This is a motorcycle's gear pedal, a bell crank that swings 12 degrees each way about the footpeg's axis, which is the datum. It carries a lined bush, 23 mm outside and 16.5 mm long, with a 30 x 1.5 mm flange outward. Hub and flange run between fixed faces 17.2 mm apart with about 0.2 mm of float. A toe piece, tapped M6, stands on the outer face 125 to 150 mm from the axis, in a choice of places. The gearbox rod's end, held by an M6 screw, goes on the inner face, on an arm about 70 degrees round from the toe arm, with a choice of leverage, ideally 2 to 3.5. The toe presses with 150 N, 21.5 mm out from the face. Volume is 600 a year, used in rain and grit.

The pedal is milled from 6061-T6 plate and anodised. The arms are 8 mm thick. The hub is 17.2 − 1.5 − 0.2 = 15.5 mm long and stands out on the inner side only.

Three toe holes lie 128, 139 and 149 mm from the axis, countersunk from the inner face so that the screw heads are sunk. The countersinks run into one another, but 3.8 mm is left between the bores. Three tapped M6 link holes at 38, 48 and 59 mm give leverages of 2.2 to 3.9, so the innermost exceeds 3.5 with the two outer toe holes.

The toe arm's narrow part is about 14 mm wide. At its inner end 150 N × 86 mm = 12.9 N·m gives about 53 MPa in bending, and the toe piece's offset adds 18 MPa in twist. Yield is 276 MPa. A window lightens the wide part near the hub.

The model, in CadQuery:

```python
"""Shift lever."""

import math
import cadquery as cq

M6_CLEAR = 6.6
M6_SINK = 13.5
EDGE = 1
LEVER_T, LEVER_EDGE, HUB_R, HUB_BOSS_R, HUB_L = 8, 1.5, 16, 15, 15.5
SHIFT_TOE_HOLES = [(-144.5 + 10 * i, -36.5 + 3 * i) for i in range(3)]
LINK_HOLES = [(-4.5, -37.5 - 10.5 * i) for i in range(3)]  # M6 right through: fitted, the rod end goes on the inner face, and the rod passes behind the toe peg
SHIFT_OUTLINE = [(0, 0, HUB_R), (-59, 23.5, -45), (*SHIFT_TOE_HOLES[2], 8.5), (*SHIFT_TOE_HOLES[0], 8), (-104, -65.5, -30),
                 (-15.5, -39.5, -4), (*LINK_HOLES[2], 6.5), (10, -23, -8)]
SHIFT_WINDOW = [(-36, -27.5, 3.5), (-13.5, -27.5, 3.5), (-17, -23, 5.5)]
SHIFT_RELIEF = 2  # chamfer round the back of the window
SHIFT_EYE, SHIFT_EYE_D = (-45.5, -28), 6
BUSH_BORE = 20
BUSH_D = 23
BUSH_WALL = (BUSH_D - BUSH_BORE) / 2


def outline(circles):
    """The closed wire of a belt laid round the circles."""
    spans = []
    for (x0, y0, r0), (x1, y1, r1) in zip(circles, circles[1:] + circles[:1]):
        heading = math.atan2(y1 - y0, x1 - x0) - math.asin((r1 - r0) / math.hypot(x1 - x0, y1 - y0))
        ox, oy = math.sin(heading), -math.cos(heading)
        spans.append(((x0 + ox * r0, y0 + oy * r0), (x1 + ox * r1, y1 + oy * r1)))
    belt = cq.Workplane("XY").moveTo(*spans[0][0])
    for (_, b), (c, _) in zip(spans, spans[1:] + spans[:1]):
        belt = belt.lineTo(*b).tangentArcPoint(c, relative=False)
    return belt.close()


def window_edges(z):
    """Selects the rim of the window at height z."""
    return cq.selectors.BoxSelector((-41, -33, z - 0.5), (-8, -16, z + 0.5), boundingbox=True)


front = cq.Workplane("XY", origin=(0, 0, LEVER_T))
back = cq.Workplane("YX")  # faces down, with x and y swapped

lever = (
    outline(SHIFT_OUTLINE)
    .extrude(LEVER_T)
    .faces(">Z")
    .edges()
    .chamfer(LEVER_EDGE)
    .union(cq.Workplane("XY").circle(HUB_BOSS_R).extrude(LEVER_T - HUB_L))
)
lever = (
    lever.copyWorkplane(front)
    .pushPoints([(0, 0)])
    .cskHole(BUSH_D, BUSH_D + 2 * BUSH_WALL, 90)
    .copyWorkplane(back)
    .pushPoints([(y, x) for x, y in SHIFT_TOE_HOLES])
    .cskHole(M6_CLEAR, M6_SINK, 90)
)

lever = lever.cut(outline(SHIFT_WINDOW).extrude(LEVER_T))
lever = lever.edges(window_edges(LEVER_T)).chamfer(EDGE)
lever = lever.edges(window_edges(0)).chamfer(SHIFT_RELIEF)

lever = (
    lever.copyWorkplane(front)
    .pushPoints(LINK_HOLES)
    .hole(6)
    .copyWorkplane(front)
    .pushPoints([SHIFT_EYE])
    .hole(SHIFT_EYE_D)
)

result = lever
```
